This part locks a slide-in server power supply into its bay on the right side; a thumb cap releases it. Millimetres: x from the case's left side, y back from its front, z from its underside.
- Right wall x67.2–68; two 3.2 rivets at y53.5 and y63.7, z29.3.
- Wall window y5.2–15.8, above z36.5; roof underside z37.9.
- Bay wall up to 0.5 outside the case; its window's front edge y6.
- Panel notch, above z36.5, ends the inward stroke at x53.6.
- Cap's socket, mouth at y−18, takes a 1 thick angle: x60.6–65.1, z32.7–37.7, 4 long, with a 0.3 barb on its left edge.
- A mains plug 21 wide, centred x56.1 z15.2, must block release while fitted; inlet flange stands 3 proud.
- Thumb at y−28, at most 20 N to release; 150 N pull while locked.
- 100,000 yearly.

One strip does three jobs: spring, catch and cord guard. It is 1 mm stainless 420, blanked and folded soft in a progressive die with 1.5 bend radii, then hardened to 48 HRC.

The spring is the upright strip ahead of the rivets, 15.2 wide and about 24 long. The program shows it as it lies in the case; the free strip is creased 1° outward at its root, so that it presses on the wall. Over the 44 to the catch that is 44 × tan 1° = 0.8 of preload. A push at the cap moves the catch 0.2 mm per newton, so drawing it in by 2.2 takes (2.2 + 0.8) / 0.2 = 15 N. At 20 N the first rivet hole sees 20 × 81 / 1.98 = 820 MPa, which only a hardened strip bears.

A flange folded flat under the roof carries the catch. It stands 2.2 out, so 1.7 engages at the bay's widest gap. Its front face is square and its rear is a ramp that the bay pushes in. A locked pull acts outboard of the strip and turns the catch further out.

The guard leg is joggled out 2.5, to x 66.6 inside, just passing the plug's side. A lip flared 30° leads the plug in.

The part in CadQuery (millimetres):

```python
"""Latch leaf."""

import math
import cadquery as cq

WIDTH = 68
SHEET = 0.8
PLAY = 0.1
RIGHT = WIDTH - SHEET
INLET_X = 56.1
LEAF_T, LEAF_R = 1, 1.5
LEAF_BEND = LEAF_T + LEAF_R
LATCH_Z = 37.7
WEB_X = 65.1
PLATE_X = 57.6
CATCH_Y = (6.6, 14.6)
CATCH_OUT = 2.2
LEAF_RIVETS, LEAF_RIVET_D, LEAF_Z = [(53.5, 29.3), (63.7, 29.3)], 3.2, 20
PLUG_T, LEG_Y, LEG_Z, LIP_L, LIP_ANGLE = 21, (-15.5, -4), 19.4, 2.5, 30
LEG_X = INLET_X + PLUG_T / 2 + LEAF_T  # the leg is joggled out to pass the whole grip of a C13 plug
TIP_W, TIP_L, TIP_H, BARB, BARB_Y = 4.5, 4, 5, 0.3, 1.5  # the leaf's end inside the cap
CAP_Y = -18


def level(z):
    return cq.Workplane("XY", origin=(0, 0, z))


def side(x):
    return cq.Workplane("YZ", origin=(x, 0, 0))


def front(y):
    return cq.Workplane("XZ", origin=(0, y, 0))


def outline(*corners):
    """A polygon; a corner's third number is its radius."""
    points = [c[:2] for c in corners]
    sketch = cq.Sketch().polygon(points + points[:1])
    for u, v, r in (c for c in corners if len(c) == 3):
        sketch = sketch.reset().vertices(cq.NearestToPointSelector((u, v, 0))).fillet(r)
    return sketch.reset()


def fold(x, y0, y1):
    """A square bend along y, from the plate's top down to a face at x."""
    mid = math.cos(math.radians(45))
    return (
        cq.Workplane("XZ", origin=(x - LEAF_BEND, y0, LATCH_Z - LEAF_BEND))
        .moveTo(LEAF_R, 0)
        .lineTo(LEAF_BEND, 0)
        .threePointArc((LEAF_BEND * mid, LEAF_BEND * mid), (0, LEAF_BEND))
        .lineTo(0, LEAF_R)
        .threePointArc((LEAF_R * mid, LEAF_R * mid), (LEAF_R, 0))
        .close()
        .extrude(y0 - y1)
    )


tip, top, root = CAP_Y - TIP_L, LATCH_Z - LEAF_BEND, LEAF_RIVETS[1][0] + 6.5
tip_x, shoulder, web_end, arm_x = WEB_X - TIP_W, CAP_Y + PLAY, -1.4, 59.8
knee = (17.5, 27)  # where the leaf leaves the plate
web_z, step, slant = top - 1.1, LEG_X - WEB_X, math.tan(math.radians(45 / 2))
outer, inner = web_z - LEAF_R * slant, web_z - LEAF_BEND * slant
leg_top = inner - step - LEAF_R * slant

# plate with the catch and the cap's barb
plate = level(LATCH_Z).placeSketch(
    outline(
        (WEB_X - LEAF_BEND, tip), (WEB_X - LEAF_BEND, web_end + 1.2, 0.5), (66.4, web_end + 1.2, 0.5),
        (66.4, CATCH_Y[0], 0.4), (WIDTH + CATCH_OUT, CATCH_Y[0], 0.4), (WIDTH + CATCH_OUT, CATCH_Y[0] + 1.4, 1),
        (RIGHT, CATCH_Y[1]), (RIGHT - LEAF_BEND, knee[0] - 1.5), (RIGHT - LEAF_BEND, knee[1]), (61, knee[1], 1),
        (PLATE_X, 16, 2), (PLATE_X, web_end, 1), (arm_x, -6, 4), (arm_x, shoulder), (tip_x, shoulder),
        (tip_x, CAP_Y - BARB_Y), (tip_x - BARB, CAP_Y - BARB_Y), (tip_x, CAP_Y - 2 * BARB_Y), (tip_x, tip),
    )
).extrude(-LEAF_T)

# spring leaf
spring = side(RIGHT).placeSketch(
    outline((knee[0], top), (root, top, 1), (root, LEAF_Z, 1), (knee[1] - 1.5, LEAF_Z, 3), (knee[0], 30, 1))
    .push(LEAF_RIVETS)
    .circle((LEAF_RIVET_D + PLAY) / 2, mode="s")
    .reset()
).extrude(-LEAF_T)

# web
web = side(WEB_X).placeSketch(
    outline(
        (tip, top), (web_end, top), (web_end, web_z, 0.5), (shoulder + 1, web_z, 0.5),
        (shoulder + 1, LATCH_Z - TIP_H, 0.5), (tip, LATCH_Z - TIP_H, 0.5),
    )
).extrude(-LEAF_T)

# joggle
joggle = front(LEG_Y[1]).placeSketch(
    outline(
        (WEB_X, top), (WEB_X, outer, LEAF_R), (LEG_X, outer - step, LEAF_BEND), (LEG_X, leg_top - 1),
        (LEG_X - LEAF_T, leg_top - 1), (LEG_X - LEAF_T, inner - step, LEAF_R),
        (WEB_X - LEAF_T, inner, LEAF_BEND), (WEB_X - LEAF_T, top),
    )
).extrude(LEG_Y[1] - LEG_Y[0])

# the leg that a fitted plug blocks
leg = side(LEG_X).placeSketch(
    outline((LEG_Y[0], leg_top), (LEG_Y[1], leg_top), (LEG_Y[1], LEG_Z, 1), (LEG_Y[0], LEG_Z))
).extrude(-LEAF_T)

# flared lip that leads the plug past the leg
flare = (LEG_X + LEAF_R, LEG_Y[0], 0)
lip = cq.Workplane("XZ", origin=flare).placeSketch(
    outline((-LEAF_BEND, LEG_Z), (-LEAF_R, LEG_Z), (-LEAF_R, leg_top - 1.5), (-LEAF_BEND, leg_top - 1.5))
)
lip_bend = lip.revolve(LIP_ANGLE, (0, 0, 0), (0, 1, 0))
lip_end = lip.extrude(LIP_L).rotate(flare, (flare[0], flare[1], 1), LIP_ANGLE)

result = (
    plate
    .union(fold(RIGHT, knee[0], knee[1]))
    .union(spring)
    .union(fold(WEB_X, tip, web_end))
    .union(web)
    .union(joggle)
    .union(leg)
    .union(lip_bend)
    .union(lip_end)
)
```
